We need the upper end wall of a small valve box, 150 a year. It closes the box and holds the air inlet and the fixed end of an energy chain. The landing load doesn't pass through it.

Coordinates are Y across and Z toward the back plate, with X = 0 on the mounting bar's end face.
- Mounting bar: M4 threads at Y 5.5, Z 45 and 74.
- Back plate: underside at Z 82; an M3 screw comes down at X 3.5, Y 60.
- Sheet cover: inner faces at Z 15 and Y 82; M3 screws at X 3.5, one at Y 42 from below, one at Z 26 from the side. Its 1 mm lip stands at Y 0.5 to 1.5, up to Z 22.5, and must slide in freely.
- Inlet valve: M14 bulkhead thread at Y 52, Z 32.
- Chain bracket, on the outside: M3 screws at Y 75, Z 37.5 and 69.5. Its tubes pass between them, at Y 70 to 80 and Z 49 to 61. They are tied to the bracket's tab, 9 mm wide and 2 mm thick, which passes through the wall under them, down to Z 47.

Dry indoor air.

Three screws enter this wall edgewise, 3.5 mm from the bar. A 7 mm wall puts them in its middle, with 2 mm of metal on each side of an M3 thread. Bent sheet would need welded nuts there, so I mill the wall from 6061-T6 plate and anodise it.

The tubes get a notch 14 mm wide and 19 mm high that is open at the side. They can be laid in rather than threaded through, and the cover closes the notch afterwards. The chain bracket's holes lie above and below it, with 5 mm of metal between hole and notch.

The inlet hole is 14.25 mm, a close fit on the M14 body, which its own nut clamps. Next to the cover's lip the edge steps back from Y 1 to Y 2, which leaves 0.5 mm of play. Two M4 screws into the bar and one M3 from the back plate hold the wall in two directions.

The part in CadQuery (millimetres):

```python
"""Far wall, in the brief's coordinates: X = 0 is its inner face, on the mounting bar's end."""

import cadquery as cq

UP = (0, 0, 1)
DOWN = (0, 0, -1)
RIGHT = (0, -1, 0)
PITCH = {2: 0.4, 2.5: 0.45, 3: 0.5, 4: 0.7, 5: 0.8, 6: 1, 8: 0.75, 9.73: 0.907, 16: 1.5}  # M8 and M16 are fine; 9.73 is G1/8
CORE = {2: 1.6, 2.5: 2.05, 3: 2.5, 4: 3.3, 5: 4.2, 6: 5, 8: 7.25, 9.73: 8.8, 16: 14.5}
CLEAR = {2: 2.4, 2.5: 2.9, 3: 3.4, 4: 4.5, 5: 5.5, 6: 6.6}
CUTTER_R = 3.2  # upright inside corners keep the cutter's radius
BOX_W, BOX_L, BOX_Z, SKIRT_Z = 83, 290, 14, 23
PLATE_Z = 82
WALL_TOP_SCREW_Y = 60
SHEET_T = 1
COVER_PLAY = 0.5  # on each side of the cover's lip: from Y = 0, and to this wall
BAR_X = (98, 283)
FAR_WALL_SCREWS = [(5.5, 45), (5.5, 74)]
HOOD_SCREW_Y = 42
HOOD_SCREW_ZS = (78, 26)
INLET_AT, INLET_D = (52, 32), 14  # across and up the far wall
DUCT_Z = 53.5
ANCHOR_Y = 75
ANCHOR_SCREW_Z = 16


def about(middle, width):
    return middle - width / 2, middle + width / 2


def tap(point, way, m, depth):
    """A blind tapped hole; the core hole runs on under the thread."""
    plane = cq.Plane(origin=point, normal=way)
    thread = cq.Workplane(plane).circle(m / 2).extrude(depth)
    core = cq.Workplane(plane).circle(CORE[m] / 2).extrude(depth + 1.6 * PITCH[m])
    return thread.union(core)


anchor_screws = [(ANCHOR_Y, DUCT_Z + side * ANCHOR_SCREW_Z) for side in (-1, 1)]

t, y, z = BOX_L - BAR_X[1], (SHEET_T, BOX_W - SHEET_T), (BOX_Z + SHEET_T, PLATE_Z)
way_y, way_z, lip_y = ANCHOR_Y - 7, about(DUCT_Z, 19), SHEET_T + 2 * COVER_PLAY

wall = (
    cq.Workplane("YZ")
    .polyline([
        (lip_y, z[0]), (y[1], z[0]),
        (y[1], way_z[0]), (way_y, way_z[0]), (way_y, way_z[1]), (y[1], way_z[1]),
        (y[1], z[1]), (y[0], z[1]),
        (y[0], SKIRT_Z + 3), (lip_y, SKIRT_Z + 1),
    ])
    .close()
    .extrude(t)
)

# bottom corners, then the inside corners of the duct's way and the lip
wall = wall.edges("|X").edges("<Z").fillet(3)
wall = (
    wall.edges("|X")
    .edges(cq.selectors.BoxSelector((0, way_y - 1, way_z[0] - 1), (t, way_y + 1, way_z[1] + 1)))
    .fillet(CUTTER_R)
)
wall = (
    wall.edges("|X")
    .edges(cq.selectors.NearestToPointSelector((t / 2, lip_y, SKIRT_Z + 1)))
    .fillet(CUTTER_R)
)

# holes through the wall
wall = wall.cut(cq.Workplane("YZ").pushPoints(FAR_WALL_SCREWS).circle(CLEAR[4] / 2).extrude(t))
wall = wall.cut(cq.Workplane("YZ").pushPoints([INLET_AT]).circle((INLET_D + 0.25) / 2).extrude(t))
wall = wall.cut(cq.Workplane("YZ").pushPoints(anchor_screws).circle(3 / 2).extrude(t))

# tapped holes in its edges
wall = wall.cut(tap((t / 2, y[1], HOOD_SCREW_ZS[1]), RIGHT, 3, 6.5))
wall = wall.cut(tap((t / 2, HOOD_SCREW_Y, z[0]), UP, 3, 6.5))
wall = wall.cut(tap((t / 2, WALL_TOP_SCREW_Y, z[1]), DOWN, 3, 8))

result = wall
```
